- 10,000 a year, for the ends of a gas valve.
- The nut draws a male 9/16-18 UNF fitting and a metal gasket against a gland's sealing bead. It is remade often and must not gall.
- Datum: crest of the bead, positive towards the fitting. The nut's mouth belongs at +12.7 mm.
- Gland: head 11.4 mm across, from 0 to −3.0; collar 12.65 mm, from −3.0 to −4.8, whose back face takes the pull; pilot 8.9 mm, from −4.8 to −6.3; tube behind it up to 6.8 mm.
- Valve body: flat face at −20.5 mm, with a recess round the tube, 19.5 mm at its mouth and narrowing to 13.5 mm over 3 mm.
- Slid back, the nut must bare the bead.
- Spanner: 19.05 mm. A helium probe must reach the closed joint.

Hexagon bar of 19.05 mm in 316 gives the spanner size without milling; the rest is turned. The thread is silvered against galling.

The shoulder that pulls the collar is the front of a 3.1 mm back wall with a 9.1 mm bore. The nut is then 20.6 mm long, and its back stands 12.6 mm from the body. Baring the bead takes more than 12.7 mm of travel. So the back end is turned to 17.5 mm and rounded, and dips into the recess. Travel becomes 14.2 mm.

The thread is 9.3 mm long, with a 3 mm relief behind it. When the nut slides forward again, the collar could catch on the relief's end. A 26° ramp down to the 12.9 mm bore leads it through.

A 2 mm hole into the relief, 1.9 mm beyond the bead, is to let the probe find a leak. As drawn it can't: the hole points at a corner of the hexagon, 10.7 mm from the axis, and ends at 9.5 mm, with 1.2 mm of metal still to go. Before the nut is made, the hole must be turned 30° about the axis, so that it comes out in the middle of a flat.

The part in CadQuery (millimetres):

```python
"""Female nut, from its back end at z = 0 to its mouth at z = 20.6; the bead's crest lies at z = 7.9."""

import cadquery as cq

RELIEF_IN = 0.2  # an inside relief is this much wider than its thread
END_THREAD = 14.29
END_CORE = 12.9
COLLAR_END = 4.8
END_FLATS, END_L, END_BACK_BORE, MOUTH_TO_BEAD = 19.05, 20.6, 9.1, 12.7
END_CORNERS, END_ROUND_D, END_ROUND_L, END_BEVEL, END_MOUTH = 21.4, 17.5, 3.8, 1, 0.5
END_TEST_D, END_TEST_Z = 2, 9.8
END_THREAD_L, END_RELIEF, END_RAMP = 9.3, 3, 1.6  # the ramp leads the gland's collar out of the relief
END_WALL = END_L - MOUTH_TO_BEAD - COLLAR_END


def half_section(*corners):
    """The half section of a round feature about z, from corners (diameter, height)."""
    return cq.Workplane("XZ").polyline([(d / 2, z) for d, z in corners]).close()


thread_z, relief_d = END_L - END_THREAD_L, END_THREAD + RELIEF_IN
relief_z = thread_z - END_RELIEF
turned = half_section(
    (END_BACK_BORE, 0), (END_ROUND_D, 0), (END_ROUND_D, END_ROUND_L), (END_CORNERS, END_ROUND_L + END_BEVEL),
    (END_CORNERS, END_L - END_BEVEL), (END_ROUND_D, END_L), (END_THREAD, END_L), (END_THREAD, thread_z),
    (relief_d, thread_z), (relief_d, relief_z), (END_CORE, relief_z - END_RAMP), (END_CORE, END_WALL),
    (END_BACK_BORE, END_WALL)).revolve(360, (0, 0, 0), (0, 1, 0))
nut = (
    cq.Workplane("XY")
    .polygon(6, END_FLATS, circumscribed=True)
    .extrude(END_L)
    .rotate((0, 0, 0), (0, 0, 1), 30)
    .intersect(turned)
)
nut = nut.faces(">Z").edges(cq.selectors.RadiusNthSelector(0)).chamfer(END_MOUTH)
nut = nut.faces("<Z").edges(cq.selectors.RadiusNthSelector(-1)).fillet(END_BEVEL)
# leak-test hole
nut = nut.cut(
    cq.Workplane("XZ", origin=(0, 0, END_TEST_Z)).circle(END_TEST_D / 2).extrude(END_FLATS / 2)
)

result = nut
```
